An 80 x 80 x 25 mm fan of 74 g has to stand behind the vent in an instrument's side cover. Heights are from the floor tray's top, depths from the cover's inside face, widths from the fan's axis. The axis is at height 88.5, and the fan's inner face at depth 28.5. Its four M4 screws pass right through it, on a 71.5 mm square, and its air passage is 76.4 across. The tray offers two 4.5 mm holes at widths ±30, depth 15.5, to be screwed from below. A servo drive's heat sink begins at depth 43.5, and the tray's lip takes the first 2 mm. The air is dry and below 50 °C. The piece is needed 120 times a year.

The tray's holes lie right under the fan, and there are 48 mm of free height there. So the foot turns towards the cover, beneath the fan, and only a thin plate with its nuts stands in the gap before the heat sink.

That makes an L with one bend, laser cut from 1.5 mm galvanised steel, which needs no further coat in dry air. It is 90 mm wide and 133.5 high, 5 mm more than the fan on each side and above. The foot is 25.5 deep and stays clear of the tray's lip.

A 76 mm opening matches the fan's passage, so the plate takes almost nothing from the flow. Six 5.4 mm holes receive M4 clinch nuts, four for the fan and two in the foot. Both sets of screws can then be driven from outside, with no nut to hold in the narrow gap.

The model, in OpenSCAD:

```openscad
// Fan bracket, drawn where it stands in the instrument: the tray's top is z = 25,
// the cover's inside face is y = -178.5 with depth along +y, and the fan's axis is at x = 360.

$fn = 96;

BOTTOM = 23;
SHEET = 1.5;
VENT_X = 360;
VENT_Z = 113.5;
TRAY_T = 2;
TRAY_Z = BOTTOM + TRAY_T;
FAN_Y = -150;
FAN_BORE = 76;
FAN_PITCH = 71.5;
FAN_PLATE = 90;
FAN_FOOT = 24;
FAN_SCREWS = [for (a = [-1, 1], b = [-1, 1]) [a * FAN_PITCH / 2, b * FAN_PITCH / 2]];
FAN_FEET = [for (x = [-30, 30]) [VENT_X + x, FAN_Y - 13]];
CLINCH_HOLE = 5.4;  // M4
eps = 0.01;

function arc(centre, r, from, to, steps = 24) =
    [for (k = [0 : steps])
        let (a = from + (to - from) * k / steps)
        centre + r * [cos(a), sin(a)]];

// The section of the sheet, in (y, z), bent square between foot and plate.
module folded(t = SHEET) {
    back = FAN_Y - FAN_FOOT;
    top = VENT_Z + FAN_PLATE / 2;
    bend = [FAN_Y - t, TRAY_Z + 2 * t];
    polygon(concat(
        [[back, TRAY_Z]],
        arc(bend, 2 * t, -90, 0),
        [[FAN_Y + t, top], [FAN_Y, top]],
        arc(bend, t, 0, -90),
        [[back, TRAY_Z + t]]
    ));
}

module bracket() {
    difference() {
        translate([VENT_X - FAN_PLATE / 2, 0, 0])
            rotate([90, 0, 90])
                linear_extrude(FAN_PLATE)
                    folded();

        // Fan bore and screws
        translate([VENT_X, FAN_Y - eps, VENT_Z])
            rotate([-90, 0, 0]) {
                cylinder(d = FAN_BORE, h = SHEET + 2 * eps, $fn = 192);
                for (p = FAN_SCREWS)
                    translate(p)
                        cylinder(d = CLINCH_HOLE, h = SHEET + 2 * eps);
            }

        // Holes in the foot
        for (p = FAN_FEET)
            translate([p[0], p[1], TRAY_Z - eps])
                cylinder(d = CLINCH_HOLE, h = SHEET + 2 * eps);
    }
}

bracket();
```
